Lower end of a turbocharger's oil-drain pipe, where it meets the engine's sump.

- Datum: the upper end of this part, with z along the pipe in the direction of flow.
- A corrugated stainless length with a 16.1 mm bore overlaps the first 4 mm and is silver-brazed there.
- Sump face: centre at (−5.0, −2.1, 37.5), outward normal of the part's face (−0.34, −0.15, 0.93).
- The sump has a 17 mm port and two M8 threads 45 mm apart, on a line along (0.13, 0.97, 0.20). A gasket with a bead at 21 mm diameter lies between.
- Oil falls by gravity, so the way must be 13 mm or wider, without pockets.
- Hot oil, road splash, engine vibration.
- Needed: 100,000 a year.

The two ends lie 22° apart and the bolts' line is twisted as well. Bending a tube and brazing a flange to it would need both angles held in a jig. An investment casting in 304 stainless has them in its die. A core that washes out makes the bent passage, and the gasket face is milled and drilled afterwards. The first 4 mm of the inlet are cast with stock and turned to 16 mm: as cast they would vary by some 0.15 mm either way, and the hose leaves only 0.1 mm on the diameter for the braze.

The inlet is 16 mm outside and 13 mm inside, to fit the hose. It thickens beyond the lap. At the bend it opens into a 17 mm bore that matches the port, so from the mouth on the way only widens as the oil falls. At the mouth itself the end of the wall leaves a 1.5 mm ledge inside the hose, where a drop or so of oil can stand. That is a pocket, so the part as drawn misses this need. The mouth must be bored to a taper when its outside is turned, from 15.4 mm at the end to 13 mm at a depth of 6 mm; the braze fills in behind the 0.3 mm edge that remains. The rounded end of the 17 mm bore avoids a sharp corner inside.

The stem is 24 mm outside, which leaves a 3.5 mm wall. Its foot stays 9.5 mm from the bolts' axes, room for an M8 hexagon head. The flange is an oval of 63 by 32 mm, 5 mm thick, with 8.5 mm holes.

CAD program (CadQuery, mm):

```python
"""Drain elbow."""

from math import asin, cos, sin
import cadquery as cq

DRAIN_BORE = 13
TUBE_D = 16
LAP = 4
OVAL_T = 5
SUMP_OVAL = (45, 16, 9)
ELBOW_L = 20
ELBOW_TURN = (9, -20, 82)
SUMP_FACE = 14.5


def oval(plane, pitch, r, ear):
    """A two-bolt flange, long along x."""
    x = pitch / 2
    lean = asin((r - ear) / x)
    s, c = sin(lean), cos(lean)
    return (
        plane.moveTo(-r * s, r * c)
        .threePointArc((0, r), (r * s, r * c))
        .lineTo(x + ear * s, ear * c)
        .threePointArc((x + ear, 0), (x + ear * s, -ear * c))
        .lineTo(r * s, -r * c)
        .threePointArc((0, -r), (-r * s, -r * c))
        .lineTo(-x - ear * s, -ear * c)
        .threePointArc((-x - ear, 0), (-x - ear * s, ear * c))
        .close()
    )


neck = ELBOW_L + LAP
turn_x, turn_y, turn_z = ELBOW_TURN
stem = (
    cq.Location((0, 0, neck))
    * cq.Location((0, 0, 0), (1, 0, 0), turn_x)
    * cq.Location((0, 0, 0), (0, 1, 0), turn_y)
    * cq.Location((0, 0, 0), (0, 0, 1), turn_z)
)

tube = (
    cq.Workplane("XZ")
    .polyline([(0, 0), (TUBE_D / 2, 0), (TUBE_D / 2, LAP + 9), (10.5, LAP + 9.5), (11, neck), (0, neck)])
    .close()
    .revolve(360, (0, 0), (0, 1))
    .edges(cq.selectors.RadiusNthSelector(1))
    .fillet(1)
)

# The sump side, drawn upright about the elbow's centre
flange = (
    oval(cq.Workplane("XY", origin=(0, 0, SUMP_FACE)), *SUMP_OVAL)
    .extrude(-OVAL_T)
    .pushPoints([(-SUMP_OVAL[0] / 2, 0), (SUMP_OVAL[0] / 2, 0)])
    .hole(8.5)
)
sump = (
    cq.Workplane("XZ")
    .moveTo(0, -12)
    .lineTo(1, -12)
    .tangentArcPoint((12, -1), relative=False)
    .lineTo(12, SUMP_FACE - OVAL_T - 1)
    .lineTo(13, SUMP_FACE - OVAL_T)
    .lineTo(0, SUMP_FACE - OVAL_T)
    .close()
    .revolve(360, (0, 0), (0, 1))
    .union(flange)
)
cavity = (
    cq.Workplane("XZ")
    .moveTo(0, -8.5)
    .lineTo(0.5, -8.5)
    .tangentArcPoint((8.5, -0.5), relative=False)
    .lineTo(8.5, SUMP_FACE)
    .lineTo(0, SUMP_FACE)
    .close()
    .revolve(360, (0, 0), (0, 1))
)

result = (
    tube.union(sump.val().moved(stem))
    .cut(cq.Workplane("XY").circle(DRAIN_BORE / 2).extrude(neck))
    .cut(cavity.val().moved(stem))
)
```
